Strong disc magnets, 6 mm across and 3 mm thick, wait in an upright stack and drop one by one into a feeder below; the magazine must hold at least 50 and be refilled by hand from the top. Its foot stands on a cap with a 6.2 mm hole on the stack's axis, and two M4 screws come up through the cap 6.5 mm behind that axis, 5.5 mm either side. A 20 mm wide, 1.5 mm thick strip closes the front 3.1 mm before the axis, held by M3 screws 6.5 mm either side, at heights 50, 96, 142 and 188. A second stack stands 38 mm to the side, and moving tools pass 19 mm behind the axis. The yearly need is 120.

Magnets stick to anything of iron, so the magazine is aluminium, and its anodised surface lets them slide. Fifty discs need 150 mm; at 197 mm the channel holds 65.

A 6.2 mm bore that deep would be hard to keep straight. The channel is instead milled from the open front as a 6.2 mm square groove, which a short cutter reaches along its whole length. The strip then closes it. The 0.1 mm of play each side keeps the discs from tilting and jamming.

The body is 20 mm wide, which leaves about 2 mm of wall on both sides of the M3 threads. It reaches 14 mm behind the axis, enough for the two M4 foot threads and 5 mm clear of the passing tools.

The mouth is countersunk to 8.4 mm, so a stack held 1.2 mm off centre still finds its way in.

CAD program (build123d, mm):

```python
"""Magazine."""

from build123d import *

def about(half, middle=0):
    """A span: from, to."""
    return middle - half, middle + half


def grid(us, vs):
    return [(u, v) for u in us for v in vs]


def row(count, pitch, middle=0):
    return [middle + (k - (count - 1) / 2) * pitch for k in range(count)]


PITCH = {2.5: 0.45, 3: 0.5, 4: 0.7, 5: 0.8, 6: 1, 8: 1.25}
MAGNET = (6, 3)
LANE_W = MAGNET[0] + 0.2
MAGAZINE_HALF, MAGAZINE_Y, MAGAZINE_H = 10, (-LANE_W / 2, 14), 197
MAGAZINE_MOUTH = 8.4  # takes a stack from 1.2 aside
MAGAZINE_SCREWS, MAGAZINE_FEET = grid((-6.5, 6.5), row(4, 46, 119)), grid((-5.5, 5.5), [6.5])
WAYS = {"+X": (1, 0, 0), "-X": (-1, 0, 0), "+Y": (0, 1, 0), "-Y": (0, -1, 0), "+Z": (0, 0, 1), "-Z": (0, 0, -1)}
DOWN = (Align.CENTER, Align.CENTER, Align.MAX)
CUT = Mode.SUBTRACT
MIDDLE = [(0, 0)]


def on(way, level, points=MIDDLE):
    """Spots on the face that looks along way; each point gives the two other coordinates, in the order x, y, z."""
    k = "XYZ".index(way[1])
    return [Plane(origin=(*p[:k], level, *p[k:]), x_dir=(0, 1, 0) if k == 0 else (1, 0, 0), z_dir=WAYS[way]).location for p in points]


def prism(sketch, axis, span, mode=Mode.ADD):
    """Extrudes a sketch, drawn in the two other coordinates, over a span of the axis."""
    plane = {"X": Plane.YZ.offset(span[0]), "Y": Plane.XZ.offset(-span[0]), "Z": Plane.XY.offset(span[0])}[axis]
    extrude(plane * sketch, amount=span[1] - span[0], dir=WAYS["+" + axis], mode=mode)


def outline(corners):
    """A face from its corners (u, v) or (u, v, radius)."""
    face = Face(Wire.make_polygon([c[:2] for c in corners]))
    for u, v, radius in (c for c in corners if len(c) == 3 and c[2]):
        face = face.fillet_2d(radius, [face.vertices().sort_by_distance((u, v, 0))[0]])
    return face


def block(xs, ys, zs, r=0, axis="Z", mode=Mode.ADD):
    """A block or pocket over three spans, its edges along the axis rounded."""
    spans = [sorted(s) for s in (xs, ys, zs)]
    along = spans.pop("XYZ".index(axis))
    (u0, u1), (v0, v1) = spans
    prism(outline([(u0, v0, r), (u1, v0, r), (u1, v1, r), (u0, v1, r)]), axis, along, mode)


def turned(profile, mode=Mode.ADD):
    """A round body about z, from (diameter, z) corners."""
    revolve(Plane.XZ * outline([(d / 2, *rest) for d, *rest in profile]), Axis.Z, mode=mode)


def drill(spots, d, deep):
    with Locations(*spots):
        Cylinder(d / 2, deep, align=DOWN, mode=CUT)


def tap(spots, m, deep, blind=True):
    """Tapped holes; a blind one is drilled three pitches deeper."""
    drill(spots, m, deep)
    if blind:
        drill(spots, round(m - PITCH[m], 1), deep + 3 * PITCH[m])


def magazine_mouth():
    """A countersink over the channel and its strip."""
    turned([(0, MAGAZINE_H - MAGAZINE_MOUTH / 2), (MAGAZINE_MOUTH, MAGAZINE_H), (0, MAGAZINE_H)], CUT)


def magazine_channel():
    block(about(MAGAZINE_HALF), MAGAZINE_Y, (0, MAGAZINE_H))
    block(about(LANE_W / 2), about(LANE_W / 2), (0, MAGAZINE_H), mode=CUT)
    tap(on("-Y", MAGAZINE_Y[0], MAGAZINE_SCREWS), 3, 6)
    tap(on("-Z", 0, MAGAZINE_FEET), 4, 10)


with BuildPart() as magazine:
    magazine_channel()
    magazine_mouth()

result = magazine.part
```
